- Job: hold the outer end of a PCIe drive-adapter card in a computer chassis, earth it and let warm air out.
- Datum: x down from the chassis shelf, y inward from the bracket's outer face, z from the flange's low edge.
- Chassis: standard full-height PCIe outline, 120.02 x 18.42 mm (z 3.17 to 21.59), 0.86 mm thick. Flange 19.05 wide and 11.43 deep, with a 4.42 mm screw notch 5.08 out. Tongue 10.19 wide from x 112.75.
- Circuit board: 1.57 mm thick, solder side at z 4.44, edge at y 1.9. Its two 3.18 mm holes are at x 40.5 and 97, y 5.3. Its component side is at z 6.01.
- Room under the solder side: 2.67 mm.
- Board screws: two M3 x 4, driven from the component side, with small pan heads 5 mm across (the standard 5.6 mm head would rub on a lip 2.8 mm from its axis).
- Load: up to 4 N across the board at either hole, in either direction.
- Indoors, 0 to 60 °C; 20,000 a year, at low cost.

The chassis fixes the outline, so the free choices are how to hold the board, stiffen the face and vent it.

I take DC01 steel, 0.86 mm, from a progressive die, then nickel plated for earthing. At 20,000 a year the die pays.

Two tabs, 7 mm wide, fold in from the low edge under the solder side, which leaves the face for vents. The load bends a tab with 4 N x 4.44 mm = 18 Nmm, or 21 MPa. The sheet alone holds under two M3 threads, so 0.7 mm collars bring it to 1.56 mm, three threads, inside the 2.67 mm of room.

A lip along the far edge, 2.5 mm deep overall, raises the unpierced strip's second moment from 1.0 to 3.3 mm⁴. It stops 2.8 mm short of the screw axes, so a 5 mm head passes.

The 78 vents of 2 mm open 245 mm² and keep webs of 0.9 mm for the punches. Two corners beside a gap in the flange's outer edge, bent down 14°, bite the shelf for earth.

CAD program (CadQuery, mm):

```python
"""Bracket."""

import cadquery as cq
from math import cos, radians, sin, tan

SHEET, BEND_R, BEND_K = 0.86, 0.45, 0.38
BRACKET_L, BRACKET_W, BRACKET_TOP = 120.02, 18.42, 21.59
NECK_LOW_X, NECK_TOP_X = 2.92, 3.94
TONGUE_X, TONGUE_W, TIP_L, TIP_ANGLE = 112.75, 10.19, 5.07, 5
FLANGE_W, FLANGE_L = 19.05, 11.43
NOTCH_W, NOTCH_OUT = 4.42, 5.08  # takes the chassis screw
GAP_Z, GAP_W, GAP_L, GAP_R = 9.15, 3.05, 4.19, 0.3  # between the two earthing ears
EAR_L, EAR_SLANT, EAR_ANGLE = 3.81, 35, 14
LIP_FROM, LIP_TO, LIP_DEPTH, LIP_R = 6, 99.8, 2.5, 1
TAB_X, TAB_W, TAB_HOLE_Y, TAB_Z, TAB_RELIEF = (40.5, 97), 7, 5.3, 4.44, 1
TAB_L, COLLAR_H, THREAD = 8.8, 0.7, 3  # extruded collars, as high as the hole's metal gives, with three rolled M3 threads
CORNER_R, FLARE_R, EDGE_R = 1.91, 1.27, 0.5
VENT_D, VENT_PITCH, VENT_Z = 2, 2.9, 12.6
FIVE, FOUR = (-2, -1, 0, 1, 2), (-1.5, -0.5, 0.5, 1.5)
PORT_D, PORT_X, PILOT_D, PILOT_X = 3.6, (62, 77), 4, 110
VENT_ROWS = {(40, 46, 52, 66, 81, 87): FIVE, (43, 49, 55, 69.5, 84, 90, 96, 102): FOUR,
             (58, 73): (-2, 2), PORT_X: (-1.5, 1.5), (93, 99): FIVE[1:]}  # the rows of the columns at each x
VENTS = [(x, VENT_Z + row * VENT_PITCH) for xs, rows in VENT_ROWS.items() for x in xs for row in rows]
BRACKET_LOW, BRACKET_MID = BRACKET_TOP - BRACKET_W, BRACKET_TOP - BRACKET_W / 2
LIP_ROOT, TAB_ROOT, TIP_ROOT = BRACKET_TOP - SHEET - BEND_R, TAB_Z + BEND_R, BRACKET_L - TIP_L
SHOULDER_X, EAR_W = TONGUE_X - (BRACKET_W - TONGUE_W) / 2, EAR_L * tan(radians(EAR_SLANT))
LOW_NECK = [(NECK_LOW_X, 0, EDGE_R), (NECK_LOW_X + BRACKET_LOW, BRACKET_LOW, EDGE_R)]
TOP_NECK = [(NECK_TOP_X, FLANGE_W, EDGE_R), (LIP_FROM, LIP_ROOT)]
LIP_RELIEF = [(LIP_TO, LIP_ROOT), (LIP_TO + 1.4, LIP_ROOT - 0.8, LIP_R), (LIP_TO + 2.3, BRACKET_TOP, EDGE_R)]
LOW_SHOULDER, TOP_SHOULDER = ([(SHOULDER_X, BRACKET_MID + side * BRACKET_W / 2, FLARE_R),
                               (TONGUE_X, BRACKET_MID + side * TONGUE_W / 2, EDGE_R),
                               (TIP_ROOT, BRACKET_MID + side * TONGUE_W / 2)] for side in (-1, 1))


def outline(corners):
    """A sketch from corners (x, y) or (x, y, radius)."""
    shape = cq.Sketch().face(cq.Wire.makePolygon([cq.Vector(*c[:2]) for c in corners], close=True))
    for x, y, radius in (c for c in corners if len(c) == 3):
        shape = shape.vertices(cq.selectors.NearestToPointSelector((x, y, 0))).fillet(radius).reset()
    return shape


def allowance(angle):
    """Flat length of a bend."""
    return radians(angle) * (BEND_R + BEND_K * SHEET)


def after_bend(leg, angle):
    """A flat leg, folded up. At a bend's root x runs along the bend, y on into the leg, and z the way it folds."""
    return leg.rotate((0, 0, BEND_R), (1, 0, BEND_R), angle)


def bent(leg, span, angle):
    """A bend that reaches over span, with its leg."""
    bend = (
        cq.Workplane("XZ")
        .moveTo(span[0], -SHEET)
        .rect(span[1] - span[0], SHEET, centered=False)
        .revolve(angle, (0, BEND_R), (1, BEND_R))
    )
    flat = cq.Workplane("XY", origin=(0, 0, -SHEET)).placeSketch(leg).extrude(SHEET)
    return bend.union(after_bend(flat, angle))


def plain_fold(width, length, radius, angle):
    half = width / 2
    return bent(outline([(-half, 0), (half, 0), (half, length, radius), (-half, length, radius)]), (-half, half), angle)


def bracket_tab():
    tab = plain_fold(TAB_W, TAB_L - SHEET - BEND_R, FLARE_R, 90)
    rim = cq.Workplane("XZ", origin=(0, BEND_R + SHEET + COLLAR_H, TAB_HOLE_Y - SHEET))
    collar = rim.circle((THREAD + SHEET) / 2).extrude(COLLAR_H)
    hole = rim.circle(THREAD / 2).extrude(COLLAR_H + 2 * SHEET)
    return tab.union(collar).cut(hole)


def bracket_flange():
    end, slant = FLANGE_L - BEND_R, radians(EAR_SLANT)
    low, high = GAP_Z - GAP_W / 2, GAP_Z + GAP_W / 2
    notch = NOTCH_OUT - BEND_R
    leg = (
        outline([(0, 0), (FLANGE_W, 0), (FLANGE_W, end, CORNER_R), (high + EAR_W, end), (high, end - EAR_L), (high, end - GAP_L, GAP_R),
                 (low, end - GAP_L, GAP_R), (low, end - EAR_L), (low - EAR_W, end), (0, end, CORNER_R)])
        .push([(0, notch)])
        .slot(2 * BRACKET_LOW, NOTCH_W, mode="s")
        .reset()
        .vertices(cq.selectors.BoxSelector((-EDGE_R, notch - NOTCH_W / 2 - EDGE_R, -1),
                                           (EDGE_R, notch + NOTCH_W / 2 + EDGE_R, 1)))
        .fillet(EDGE_R)
        .reset()
    )
    # An ear is the gap's corner, bent down to bite into the chassis
    zone, foot = allowance(EAR_ANGLE), EAR_L / cos(slant)
    span = (zone / tan(slant), foot - zone * tan(slant))
    corner = outline([(span[0], 0), (span[1], 0), (EAR_L * cos(slant), EAR_L * sin(slant) - zone)])
    ear = (
        bent(corner, span, EAR_ANGLE)
        .rotate((0, 0, 0), (0, 0, 1), 90 - EAR_SLANT)
        .translate((high, end - EAR_L, 0))
    )
    ear = after_bend(ear, 90)
    return bent(leg, (0, FLANGE_W), 90).union(ear).union(ear.mirror("YZ", (GAP_Z, 0, 0)))


half = TAB_W / 2 + TAB_RELIEF
tab_gaps = [c for x in TAB_X for c in ((x - half, BRACKET_LOW, FLARE_R), (x - half, TAB_ROOT),
                                       (x + half, TAB_ROOT), (x + half, BRACKET_LOW, FLARE_R))]
folds = [(cq.Plane((BEND_R, 0, 0), (0, 0, 1), (0, -1, 0)), bracket_flange()),
         (cq.Plane((TIP_ROOT, 0, BRACKET_MID), (0, 0, -1), (0, -1, 0)), plain_fold(TONGUE_W, TIP_L - allowance(TIP_ANGLE), CORNER_R, TIP_ANGLE)),
         (cq.Plane(((LIP_FROM + LIP_TO) / 2, SHEET, LIP_ROOT), (-1, 0, 0), (0, 1, 0)), plain_fold(LIP_TO - LIP_FROM, LIP_DEPTH - SHEET - BEND_R, LIP_R, 90)),
         *[(cq.Plane((x, SHEET, TAB_ROOT), (1, 0, 0), (0, 1, 0)), bracket_tab()) for x in TAB_X]]

sheet = outline([(BEND_R, 0), *LOW_NECK, *tab_gaps, *LOW_SHOULDER, *TOP_SHOULDER[::-1], *LIP_RELIEF[::-1],
                 *TOP_NECK[::-1], (BEND_R, FLANGE_W)])
reliefs = [(x + side * (TAB_W + TAB_RELIEF) / 2, TAB_ROOT) for x in TAB_X for side in (-1, 1)]
for d, places in ((TAB_RELIEF, reliefs), (VENT_D, VENTS), (PORT_D, [(x, VENT_Z) for x in PORT_X]),
                  (PILOT_D, [(PILOT_X, BRACKET_MID)])):
    sheet = sheet.push(places).circle(d / 2, mode="s").reset()

bracket = cq.Workplane("XZ").placeSketch(sheet).extrude(-SHEET)
for root, fold in folds:
    bracket = bracket.union(cq.Workplane(obj=fold.val().moved(root.location)))

result = bracket
```
